Two tongues per oven, 4,000 a year, hold down the nose of a benchtop oven's removable cover, indoors. Each joins the cover's upright nose, whose inner face lies at y 0 and is flat up to 211.8 mm above the bench, to the flat top of the front frame at height 195, which reaches from y 6 to 19 mm. An M4 screw comes up through the frame at y 12, when nobody can reach the tongue's upper side any more; the tongue carries only that screw's pull.

What the tongue needs is a thread that waits out of reach and a flat seat on the frame. It is an angle of 2 mm DC01 steel, laser cut, folded once and tumbled, then spot welded to the cover and powder coated with it. In 1 mm sheet the foot would bend 2³ = 8 times as far under the same screw.

The upright leg is 15 mm high and ends at height 210, which is 1.8 mm below the point where the nose begins to curve, so it lies flat for the welds. The foot reaches 20 mm back over the frame. Its 5.4 mm hole takes an M4 press-in nut at 12 mm, the middle of the flat between bend and tip, with 4 mm of flat on either side of the 7.9 mm nut. The tongue is 25 mm wide, and its two free corners are cut by 3 mm.

The model, in CadQuery:

```python
"""Cover tongue. Spot welded inside the nose, it lies on the front frame and is screwed down from below. z = 0 is its underside, at height 195."""

import cadquery as cq

CLINCH_M4 = 5.4
NOTCH = 20  # the foot's reach, from the nose's inner face
TONGUE_Y = 12
TONGUE_T, TONGUE_W, TONGUE_LEG = 2, 25, 15

tongue = (
    cq.Workplane("YZ")
    .polyline([
        (0, 0),
        (NOTCH, 0),
        (NOTCH, TONGUE_T),
        (TONGUE_T, TONGUE_T),
        (TONGUE_T, TONGUE_LEG),
        (0, TONGUE_LEG),
    ])
    .close()
    .extrude(TONGUE_W / 2, both=True)
)
tongue = tongue.edges(cq.selectors.NearestToPointSelector((0, TONGUE_T, TONGUE_T))).fillet(TONGUE_T)
tongue = tongue.edges(cq.selectors.NearestToPointSelector((0, 0, 0))).fillet(2 * TONGUE_T)
tongue = tongue.edges("|Z and >Y").chamfer(3)
tongue = tongue.cut(
    cq.Workplane("XY", origin=(0, TONGUE_Y, 0)).circle(CLINCH_M4 / 2).extrude(TONGUE_T)
)

result = tongue
```
